Two servos form a robot's hip, one lying on the other. A plate on each flank ties them together; this is the one on the upper servo's horn side. Datum: yaw axis, x outward, y up, z toward the plate, mm.

- Upper servo: flank at z = 16, M2 nuts at (-10.5, ±8), (3, -13.5) and (19, 13.5). Its 22 mm horn turns at (25.5, 0). A gear cover, 19.4 high, stands 3 proud from there to x = -6.7.
- Lower servo: between y = -16 and -48. Its lower rail has M2 nuts at x = 14.5 and 30.5, z = 13.5, and takes screws from below. A like gear cover under this servo, and two cable guides on top of it, stand 3 proud, out to z = 9.7 and x = 32.2.
- A thigh plate swings past at z = 21. The hip yaws 70° either way in a fork 25 wide, which lies below y = -53, above y = 16.5 and, toward the torso, 25 from the yaw axis. Its two arms end 12.5 beyond that axis.
- The leg lifts the upper servo off the lower with up to 22 N, shared by both flanks, and tilts it with 1.4 N m.

The leg tries to pull the two cases apart, so the plate must hook under the lower one as well as bolt to the upper. A ledge 2 mm thick runs under the lower servo's rail and takes two screws. A second lip sits 0.3 mm above that servo's tail and stops it tipping.

The plate is 3.5 mm thick and ends at z = 19.5. Its screw heads are sunk 1 mm, so they stand 1 mm proud and pass the thigh by 0.5.

Beside the lower servo the plate is opened up, and two crossed braces 3.6 mm wide remain to take the tilting as push and pull. It is printed in PLA on its outer face, so those braces lie within the layers.

The horn and gear cover stand in a through opening with 0.3 mm round them. Toward the torso the plate ends at x = -13.8, so its edge turns 23.6 mm from the yaw axis, inside the fork.

The model, in build123d:

```python
"""Cage horn side. Origin on the yaw axis; x points outward, y up and z to the lift horn."""

import math
from build123d import *

LIFT_OUT = 25.5
CASE_FACE = 16
SIDE_HOLES, SIDE_ROW = (6.5, 14.5, 22.5, 30.5), 13.5
TAIL_HOLE, TAIL_ROW = 36, 8
BULGE_W = 19.4
BULGE_TO = 32.2
HORN_D = 22
M2_CLEAR = 2.3
M2_BORE = 4.2
PLAY, EDGE = 0.3, 0.5
ARM_T = 3.5  # thickness of the plate
HEAD_SINK = 1
SADDLE_PINS = [(SIDE_HOLES[0], -SIDE_ROW), (TAIL_HOLE, -TAIL_ROW)]
SADDLE_SCREW, HOOK_SCREW = (LIFT_OUT - x for x, _ in SADDLE_PINS)
CAGE_BOTTOM, LEDGE_T, LEDGE_FROM, LUG_R, BRACE_W = -50, 2, 6, 3.3, 3.6
CAGE_OUTLINE = [(-10.5, 12.7, 3.3), (-10.5, -10, 3.3), (2, -48.5, 1.5), (32.5, -48.5, 1.5), (LIFT_OUT, 0, 17), (SADDLE_SCREW, SIDE_ROW, 3.5), (12.5, 19, -3)]
CAGE_OPENING = [(-5.5, -16.8), (4, -44), (29.5, -44), (33.5, -16.8)]
CAGE_BRACES = [((-4, -16.5), (31, -44.5)), ((3, -44.5), (34, -20))]
CAGE_SCREWS = [(TAIL_HOLE, TAIL_ROW), (SIDE_HOLES[2], SIDE_ROW)]
LEDGE_SCREWS = (SIDE_HOLES[1], SIDE_HOLES[3])


def belt(circles):
    """The face inside a band of lines and arcs laid anticlockwise round the circles."""
    runs = []
    for (x0, y0, r0), (x1, y1, r1) in zip(circles, circles[1:] + circles[:1]):
        a = math.atan2(y1 - y0, x1 - x0) - math.asin((r1 - r0) / math.hypot(x1 - x0, y1 - y0))
        runs.append((Vector(x0 + r0 * math.sin(a), y0 - r0 * math.cos(a)), Vector(x1 + r1 * math.sin(a), y1 - r1 * math.cos(a))))
    edges = []
    for (start, end), (onward, _) in zip(runs, runs[1:] + runs[:1]):
        edges += [Edge.make_line(start, end), Edge.make_tangent_arc(end, (end - start).normalized(), onward)]
    return Face(Wire(edges))


def outline(points):
    """A polygon, anticlockwise whichever way its corners are listed."""
    area = sum(a[0] * b[1] - a[1] * b[0] for a, b in zip(points, points[1:] + points[:1]))
    return Face(Wire.make_polygon([Vector(*p) for p in (points if area > 0 else points[::-1])]))


def level(z):
    return Plane.XY.offset(z)


outer, reach = CASE_FACE + ARM_T, BULGE_W / 2 + PLAY
ledge_top = CAGE_BOTTOM + LEDGE_T
with BuildPart() as cage:
    with BuildSketch(level(CASE_FACE)):
        add(belt(CAGE_OUTLINE))
    extrude(amount=ARM_T)
    chamfer(cage.edges().group_by(Axis.Z)[-1], EDGE)
    with BuildSketch(level(CASE_FACE)):
        add(outline(CAGE_OPENING))
        with Locations((LIFT_OUT, 0)):
            Circle(17, mode=Mode.SUBTRACT)
        for a, b in CAGE_BRACES:
            SlotCenterPoint(((a[0] + b[0]) / 2, (a[1] + b[1]) / 2), b, BRACE_W, mode=Mode.SUBTRACT)
        with Locations((LIFT_OUT, 0)):
            Circle(HORN_D / 2 + PLAY)
        with Locations((LIFT_OUT - (BULGE_TO + PLAY) / 2, 0)):
            RectangleRounded(BULGE_TO + PLAY, 2 * reach, 1)
    extrude(amount=ARM_T, mode=Mode.SUBTRACT)
    # The ledge under the yaw servo's rail, and the keeper over its tail
    floor = Plane((0, CAGE_BOTTOM, 0), x_dir=(1, 0, 0), z_dir=(0, 1, 0))
    for height, start in ((0, LEDGE_FROM), (-CASE_FACE - CAGE_BOTTOM + PLAY, BULGE_TO - 4)):
        with BuildSketch(floor.offset(height)):
            add(outline([(start, -CASE_FACE), (start, -reach), (BULGE_TO + PLAY, -reach), (BULGE_TO + PLAY, -TAIL_ROW), (TAIL_HOLE + LUG_R, -TAIL_ROW), (BULGE_TO + 1, -CASE_FACE)]))
            with Locations((TAIL_HOLE, -TAIL_ROW)):
                Circle(LUG_R)
        extrude(amount=LEDGE_T)
    with BuildSketch(floor):  # AX-12A rail holes
        with Locations(*[(x, -SIDE_ROW) for x in LEDGE_SCREWS]):
            Circle(M2_CLEAR / 2)
    extrude(amount=ledge_top - CAGE_BOTTOM, mode=Mode.SUBTRACT)
    with BuildSketch(floor):
        with Locations(*[(x, -SIDE_ROW) for x in LEDGE_SCREWS]):
            Circle(M2_BORE / 2)
    extrude(amount=-1, mode=Mode.SUBTRACT)
    with Locations(*[(LIFT_OUT - x, -y, outer) for x, y in CAGE_SCREWS + SADDLE_PINS]):
        CounterBoreHole(M2_CLEAR / 2, M2_BORE / 2, HEAD_SINK, ARM_T)

result = cage.part
```
